In a balanced lifting arm, the front link props the boom. It measures 1,134 mm from its foot pin to its upper pin, and this is the member between its two welded ends.

- Foot end: two flat plates, inner faces 50 mm apart, reaching 150 mm up from the foot pin. Other links turn between them up to 80 mm from the pin.
- Upper end: two cranked plates. They lie flat, 50 mm apart, only between 200 and 250 mm from the upper pin; nearer to it they spread round the boom.
- Load: up to 13 kN of compression, pinned at both ends.
- The operator moves this weight by hand, so keep it light. Swinging the load sideways also twists the link.
- Indoor use, painted. 120 a year.

The plates fix the width at 50 mm, so I look for a light stock section that fits. A 50 x 50 x 3 mm box in S355 has about 540 mm², and 13 kN gives 24 MPa. Buckling is the other risk for a slim prop. Over 1,134 mm between pins the Euler load is about 310 kN, so the compression asks for no deeper section, which would be stiffer in twist but add weight to move. A 50 x 30 x 3 mm box would save 0.8 kg and still take the 13 kN, at 31 MPa and with an Euler load of about 90 kN. But it is less than half as stiff in twist, and the boom would give more when the load is swung sideways, so I keep the square box.

The tube is sawn square to 844 mm. It starts 90 mm from the foot pin, clear of the links that turn there, and overlaps the foot plates by 60 mm. At the top it ends 200 mm from the pin, just where the cranked plates become flat, with 50 mm of overlap. That leaves length for side welds at both ends, and the tube needs no holes or shaped cuts.

CAD program (CadQuery, mm):

```python
"""Front tube. x = 0 is its lower end, 90 mm up from the foot pin; x runs toward the upper pin, z across the plates."""

import cadquery as cq

RATIO = 8
REAR = 1296
HEEL = REAR / RATIO
FRONT = REAR - HEEL
TUBE_W = 50
FRONT_H = 50
TUBE_WALL = 3
TUBE_R = 6
FORK_LAP = 200
FRONT_TUBE_FROM = 90


def box_tube(width, height, wall, radius, length):
    outer = cq.Workplane("YZ").rect(width, height).extrude(length).edges("|X").fillet(radius)
    bore = (
        cq.Workplane("YZ")
        .rect(width - 2 * wall, height - 2 * wall)
        .extrude(length)
        .edges("|X")
        .fillet(radius - wall)
    )
    return outer.cut(bore)


FRONT_TUBE_L = FRONT - FORK_LAP - FRONT_TUBE_FROM

result = box_tube(FRONT_H, TUBE_W, TUBE_WALL, TUBE_R, FRONT_TUBE_L)
```
